- Cover for the underside of a toy robot arm's boom; it also ties the boom's two sides together.
- Datum: the boom's lower pivot, measured along the boom, and its centreline.
- Boom sides: each 6 mm thick, inner faces 25.6 mm apart. Their edges form the seat.
- Tabs: the inner 3 mm layer of each side has two, 12 mm long and standing 4.5 mm up from the seat, centred 35 and 85 mm from the pivot.
- Turret: the boom's lower end swings between two plates whose faces are 38.2 mm apart.
- A plunger's end piece swings close to the boom from 106 mm on; stay clear of it.
- No cylinder force comes through the cover, only a child's grip.
- 30,000 a year. It is in full view and goes on without glue or tools.

A flat cover is enough, since it only holds the sides at their distance and closes the boom. It is laser-cut from 3 mm MDF that has been printed on its outer face.

The width is 37.6 mm, level with the outer faces of the boom's sides, which leaves 0.3 mm to each turret plate. It runs from 10 to 100 mm from the pivot and so ends 6 mm short of the swinging plunger end.

Four slots, 11.9 x 2.9 mm, press on to the tabs, two to a side and 50 mm apart. Each pair keeps its side from twisting against the other. The tabs come through by 1.5 mm, so a child can see that the cover is home. The corners have a 1.5 mm radius. The upper end has a tapered notch, 20 mm wide at the edge and 7 mm deep.

The model, in build123d:

```python
"""Boom belly."""

from build123d import *

T = 3  # printed MDF
GRIP = 0.1  # a slot is this much shorter and narrower than its tab; working forces go through shoulders, hooks and wedges
PLAY = 0.3  # between boards that move
ARM_Y = 9.5
BOOM_Y = ARM_Y + T + PLAY
BOOM_OUT = BOOM_Y + 2 * T
BELLY = (10, 100)
BELLY_TABS = (35, 85)
COVER_TAB = 12


def outline(corners, mode=Mode.ADD):
    """A closed outline; a corner's third number is its radius."""
    face = Face(Wire.make_polygon([corner[:2] for corner in corners]))
    for x, y, *radius in corners:
        if radius:
            face = face.fillet_2d(radius[0], [face.vertices().sort_by_distance((x, y, 0))[0]])
    add(face, mode=mode)


def block(x0, x1, y0, y1, radius=0, mode=Mode.ADD):
    with Locations(((x0 + x1) / 2, (y0 + y1) / 2)):
        if radius:
            RectangleRounded(abs(x1 - x0), abs(y1 - y0), radius, mode=mode)
        else:
            Rectangle(abs(x1 - x0), abs(y1 - y0), mode=mode)


def slots(places, length, turn=0, width=T):
    with Locations(*places):
        Rectangle(length - GRIP, width - GRIP, rotation=turn, mode=Mode.SUBTRACT)


def boom_cover(span, places):
    block(*span, -BOOM_OUT, BOOM_OUT, 1.5)
    slots([(x, side * (BOOM_Y + T / 2)) for x in places for side in (-1, 1)], COVER_TAB)


with BuildPart() as cover:
    with BuildSketch():
        boom_cover(BELLY, BELLY_TABS)
        outline([(BELLY[1], -10), (BELLY[1], 10), (BELLY[1] - 7, 5), (BELLY[1] - 7, -5)], Mode.SUBTRACT)
    extrude(amount=T)

result = cover.part
```
